This plate carries a right-hand track unit of a small indoor robot and hangs it under the deck. We need 2,000 a year.

Datum: motor axis at the outer face; x forward, z up.
- Motor on the inner face: 7 mm boss, two M3 screws on a 17 mm circle.
- Deck underside at z 25. Two M4 screws, 12 mm inboard, at x 34.5 and 64.5, or at the same distances rearward: one plate serves both ends of the robot.
- M4 arm pivots at x 74, 14 and -46, z -41.
- M4 end wheels at (-109.7, -30) and (106.8 to 111.8, -32.5), the latter adjustable.
- From each pivot: spring anchor at (-36, 20). A 3 mm stop pin at radius 10.5 rests at 105 degrees from forward and moves 40 degrees forward. A spring hook at radius 18 sweeps from 90 to 50 degrees.
- The plate stops a 7 mm screw head, 26 mm behind the pivot, at 5 degrees below horizontal.
- Worst load: 36 N upward, 28 mm outboard.

Nearly everything asked for is a hole or an edge in one plane, so the plate is laser cut from 2 mm 5052-H32, which also bends well, and then anodised.

Two flanges, 51 mm wide and 18.5 deep, fold inboard at a 2 mm inside radius. They lie symmetrically about the motor, so the same plate hangs by its rear flange at the front of the robot and by its front flange at the rear. The worst load acts 40 mm outboard of the deck screws: 36 x 40 = 1,440 N mm sideways. Across the flange, less its holes, that gives 51 MPa; the wheel's lever along the robot adds to it.

Four holes round the boss let the motor stand either way up or on its side. The front wheel gets a slot with 5 mm of travel. Behind each arm, one arc slot stops the pin and another clears the spring's hook. The lower edge rises at 25 degrees behind each pivot and forms the upper stop. Two wing-shaped windows take out weight.

The part in CadQuery (millimetres):

```python
"""Right side plate. Its outer face lies on z = 0 and looks down; y points to the floor, and the flanges rise along z.
The origin is at floor level, 83 below the motor axis from which the brief measures; heights in the constants are from the floor too."""

from math import cos, degrees, radians, sin, tan
import cadquery as cq

SHEET = 2  # deck, side plates, arms and discs
M3_CLEAR, M4_CLEAR = 3.3, 4.3
DECK_TOP = 110
PLATE_OUT = 104  # the outer face, from the robot's middle
PLATE_TOP = DECK_TOP - SHEET
FLANGE_X = (22.5, 73.5)
FLANGE_WIDTH, FLANGE_CORNER, BEND_RADIUS = 18.5, 6, 2
FLANGE_HOLES_X = (34.5, 64.5)
BOLT_Y = 92
NOTCH_Z, NOTCH_RADIUS = 100.5, 2.5
MOTOR_Z = 83
SPARE_MOTOR_HOLES = [(14, 82), (15.5, 91)]
PIVOTS_X = (74, 14, -46)
FRONT_WHEEL, REAR_WHEEL = (110, 50.5), (-109.7, 53)  # the front wheel as set in its slot; the rear wheel stands in a plain hole
TENSION_SLOT = (106.8, 111.8)  # the front wheel's travel, one link of track; at its far end the two tracks of a side still pass 2 apart
SHOULDER = [(FLANGE_X[1], 100, 0), (96, 83.5, 40)]  # corners are (x, z, radius)
FRONT_TIP = [(124, 72.5, 19), (124, 42, 12)]
REAR_TIP = [(-124, 72.5, 19), (-124, 40, 13)]
LOBE, FLANK_ANGLE, FLANK_LENGTH = (1, -11), 25, 41  # the lower edge's corner under each pivot, and the flank that rises behind it
LOBE_RADII, ARCH_RADII = (25, 14, 14), (19, 19, 36)
WING = [(30, 77.5, 0.5), (38, 80.5, 0.5), (52.5, 77.5, 0.5), (59, 82, 0.5), (79.5, 70.5, 0.3), (63, 91, 0.5), (42, 91, 0.5), (30.5, 84, 0.5)]
ANCHOR, ANCHOR_D = (-36, 20), 5.5  # the spring's hole, from its pivot
HOOK_SLOT, HOOK_SLOT_WIDTH = (58, 96), 5.5  # arc that clears the spring's hook, degrees about the pivot
STOP_SLOT_WIDTH, STOP_SLOT_SWEEP = 3.6, 40  # arc behind each arm, whose rear end stops it from dropping
DECK_HOLE = 4.2  # also in the flanges; close on the M4 screws, which locate a module within 0.2
KNUCKLE_R = 1.5
CLEAT_TOP = 2.6
WHEEL_D = 39
ARM_LENGTH, ARM_ANGLE, ARM_CRANK = 26, 45, 18
ARM_DROP = ARM_LENGTH * sin(radians(ARM_ANGLE))
STOP_PIN = (3, 5)
STOP_R = 10.5
STOP_ANGLE = 105
ROAD_Z = CLEAT_TOP + KNUCKLE_R + WHEEL_D / 2
PIVOT_Z = ROAD_Z + ARM_DROP
MOTOR_BOSS = (7, 2.5)
MOTOR_SCREWS = 17
BOTH = (1, -1)
OUTER_FACE = cq.Plane(origin=(0, 0, 0), xDir=(1, 0, 0), normal=(0, 0, -1))  # its y is the height above the floor


def polar(r, angle, about=(0, 0)):
    return about[0] + r * cos(radians(angle)), about[1] + r * sin(radians(angle))


def mirrored(corners):
    return [(-x, *rest) for x, *rest in reversed(corners)]


def rounded(corners):
    """A closed outline on the outer face from corners (x, y, radius)."""
    outline = cq.Workplane(OUTER_FACE)
    points = [cq.Vector(x, y) for x, y, _ in corners]
    for i, (point, corner) in enumerate(zip(points, corners)):
        radius = corner[2]
        back = (points[i - 1] - point).normalized()
        ahead = (points[(i + 1) % len(points)] - point).normalized()
        half_angle = back.getAngle(ahead) / 2
        start = point + back * (radius / tan(half_angle))
        outline = outline.lineTo(start.x, start.y) if i else outline.moveTo(start.x, start.y)
        if radius:
            middle = point + (back + ahead).normalized() * (radius / sin(half_angle) - radius)
            end = point + ahead * (radius / tan(half_angle))
            outline = outline.threePointArc((middle.x, middle.y), (end.x, end.y))
    return outline.close()


def arc_slot(about, r, start, end, width):
    """A closed outline on the outer face: a round-ended slot along an arc, angles in degrees."""
    inner, outer, middle = r - width / 2, r + width / 2, (start + end) / 2
    return (
        cq.Workplane(OUTER_FACE)
        .moveTo(*polar(inner, start, about))
        .threePointArc(polar(inner, middle, about), polar(inner, end, about))
        .threePointArc(polar(width / 2, end + 90, polar(r, end, about)), polar(outer, end, about))
        .threePointArc(polar(outer, middle, about), polar(outer, start, about))
        .threePointArc(polar(width / 2, start - 90, polar(r, start, about)), polar(inner, start, about))
        .close()
    )


BEND_START = PLATE_TOP - SHEET - BEND_RADIUS


def plate_web(top=BEND_START, corner=0):
    """The side plate's upright sheet, with its two tabs running up to top."""
    tab = [(FLANGE_X[0], NOTCH_Z, NOTCH_RADIUS), (FLANGE_X[0], top, corner), (FLANGE_X[1], top, corner), *SHOULDER]
    lower_edge = []
    for x, lobe_radius, arch_radius in zip(PIVOTS_X, LOBE_RADII, ARCH_RADII):
        lobe = (x + LOBE[0], PIVOT_Z + LOBE[1])
        lower_edge += [(*lobe, lobe_radius), (*polar(FLANK_LENGTH, 180 - FLANK_ANGLE, lobe), arch_radius)]
    pivots = [(x, PIVOT_Z) for x in PIVOTS_X]
    motor_screws = [polar(MOTOR_SCREWS / 2, angle, (0, MOTOR_Z)) for angle in (0, 90, 180, 270)]
    web = (
        rounded(mirrored(tab) + tab + FRONT_TIP + lower_edge + REAR_TIP[::-1])
        .extrude(-SHEET)
        .cut(rounded(WING).extrude(-SHEET))
        .cut(rounded(mirrored(WING)).extrude(-SHEET))
        .pushPoints([(0, MOTOR_Z)])
        .circle(MOTOR_BOSS[0] / 2 + 0.15)
        .cutBlind(-SHEET)
        .pushPoints(motor_screws + SPARE_MOTOR_HOLES + mirrored(SPARE_MOTOR_HOLES))
        .circle(M3_CLEAR / 2)
        .cutBlind(-SHEET)
        .pushPoints([REAR_WHEEL] + pivots)
        .circle(M4_CLEAR / 2)
        .cutBlind(-SHEET)
        .pushPoints([(sum(TENSION_SLOT) / 2, FRONT_WHEEL[1])])
        .slot2D(TENSION_SLOT[1] - TENSION_SLOT[0] + M4_CLEAR, M4_CLEAR)
        .cutBlind(-SHEET)
        .pushPoints([(x + ANCHOR[0], z + ANCHOR[1]) for x, z in pivots])
        .circle(ANCHOR_D / 2)
        .cutBlind(-SHEET)
    )
    stop_end = STOP_ANGLE - degrees((STOP_SLOT_WIDTH - STOP_PIN[0]) / 2 / STOP_R)  # the pin lies against it
    for pivot in pivots:
        web = web.cut(arc_slot(pivot, ARM_CRANK, *HOOK_SLOT, HOOK_SLOT_WIDTH).extrude(-SHEET))
        web = web.cut(arc_slot(pivot, STOP_R, stop_end - STOP_SLOT_SWEEP, stop_end, STOP_SLOT_WIDTH).extrude(-SHEET))
    return web


plate = plate_web()
bend = (-BEND_START, SHEET + BEND_RADIUS)
for start in (FLANGE_X[0], -FLANGE_X[1]):
    flange = (
        cq.Workplane("YZ", origin=(start, 0, 0))
        .moveTo(-BEND_START, 0)
        .threePointArc(polar(SHEET + BEND_RADIUS, 225, bend), (-PLATE_TOP, SHEET + BEND_RADIUS))
        .lineTo(-PLATE_TOP, FLANGE_WIDTH)
        .lineTo(-PLATE_TOP + SHEET, FLANGE_WIDTH)
        .lineTo(-PLATE_TOP + SHEET, SHEET + BEND_RADIUS)
        .threePointArc(polar(BEND_RADIUS, 225, bend), (-BEND_START, SHEET))
        .close()
        .extrude(FLANGE_X[1] - FLANGE_X[0])
    )
    plate = plate.union(flange)
plate = plate.edges("|Y").edges(">Z").fillet(FLANGE_CORNER)
flange_holes = (
    cq.Workplane("XZ", origin=(0, -PLATE_TOP, 0))
    .pushPoints([(s * x, PLATE_OUT - BOLT_Y) for x in FLANGE_HOLES_X for s in BOTH])
    .circle(DECK_HOLE / 2)
    .extrude(-SHEET)
)

result = plate.cut(flange_holes)
```
